This is the body of a practice wafer that is carried, probed and sawn like a finished processor wafer. Thin films are laid on both faces.

- Size to SEMI M1: 300 ± 0.2 mm across, 0.775 ± 0.025 mm thick.
- One 90° notch, 1.0 to 1.25 mm deep. A 3 mm aligner pin must touch both flanks and clear the bottom.
- The aligner finds the rim with a visible-light beam; grippers and rollers knock it.
- Pod shelves carry it near the edge, with tips 250 mm apart.
- Saw cuts run parallel and square to the notch's radius, with blades and feeds meant for processor wafers.
- From 20 to 125 °C, a point 147 mm from the centre may move 0.06 mm at most.
- Bow before coating: 0.05 mm at most. Films may then pull with 100 N/m on one face and add 0.1 mm at most.
- 20,000 a year.

Thermal growth settles the material first. Over 105 K, a point at 147 mm moves 0.36 mm on aluminium and 0.14 mm on soda-lime glass, but 0.04 mm on silicon. Silicon also blocks the aligner's light and suits the saw's settings. It is single crystal, with a (100) face and the notch along <110>, so cuts follow the cleavage directions.

A pull of 100 N/m bows it by 3 × 100 × 0.15² / (180 GPa × 0.000775²) = 0.06 mm.

The notch is 1.1 mm deep, inside the standard's band. With a root radius of 0.9 mm, the pin rests on the flanks and clears the root by 0.25 mm. Shoulders of 0.5 mm radius blend it into the rim.

Both edges of rim and notch are rounded to 0.3 mm, since a chip there could start a crack. This leaves a 0.175 mm land for the pin.

A crystal slice is ground to shape, then lapped and polished to remove grinding cracks. Both faces stay plain, as any groove would weaken them.

The model, in FreeCAD:

```python
"""Wafer."""

from math import sqrt
import FreeCAD as App
import Part
from FreeCAD import Vector

DIAMETER = 300
THICKNESS = 0.775  # SEMI M1
RIM_RADIUS = 0.3  # on both edges of rim and notch
NOTCH_DEPTH = 1.1  # SEMI M1: 1.0 to 1.25, opening at 90 degrees
NOTCH_RADIUS = 0.9  # root
SHOULDER_RADIUS = 0.5  # where the notch meets the rim
RADIUS = DIAMETER / 2
NOTCH_CENTRE = -RADIUS + NOTCH_DEPTH - NOTCH_RADIUS  # y of the root's arc


def outline():
    """The disc with its notch."""
    flank_normal = Vector(1, 1, 0) / sqrt(2)
    root_end = Vector(0, NOTCH_CENTRE, 0) + flank_normal * NOTCH_RADIUS

    # The shoulder's arc touches the flank and, from inside, the rim
    reach = RADIUS - SHOULDER_RADIUS
    s = NOTCH_CENTRE + sqrt(2) * (NOTCH_RADIUS + SHOULDER_RADIUS)
    x = (s + sqrt(2 * reach**2 - s**2)) / 2
    centre = Vector(x, s - x, 0)
    radial = centre / reach
    middle = (radial - flank_normal).normalize()
    flank_end = centre - flank_normal * SHOULDER_RADIUS
    shoulder_middle = centre + middle * SHOULDER_RADIUS
    rim_end = radial * RADIUS

    def left(p):
        return Vector(-p.x, p.y, p.z)

    curves = [
        Part.Arc(left(root_end), Vector(0, NOTCH_CENTRE + NOTCH_RADIUS, 0), root_end),
        Part.LineSegment(root_end, flank_end),
        Part.Arc(flank_end, shoulder_middle, rim_end),
        Part.Arc(rim_end, Vector(0, RADIUS, 0), left(rim_end)),
        Part.Arc(left(rim_end), left(shoulder_middle), left(flank_end)),
        Part.LineSegment(left(flank_end), left(root_end)),
    ]
    return Part.Face(Part.Wire([c.toShape() for c in curves]))


wafer = outline().extrude(Vector(0, 0, THICKNESS))
rim_edges = [e for e in wafer.Edges if abs(e.CenterOfMass.z - THICKNESS / 2) > THICKNESS / 4]
wafer = wafer.makeFillet(RIM_RADIUS, rim_edges)

result = wafer
Part.show(result)
```
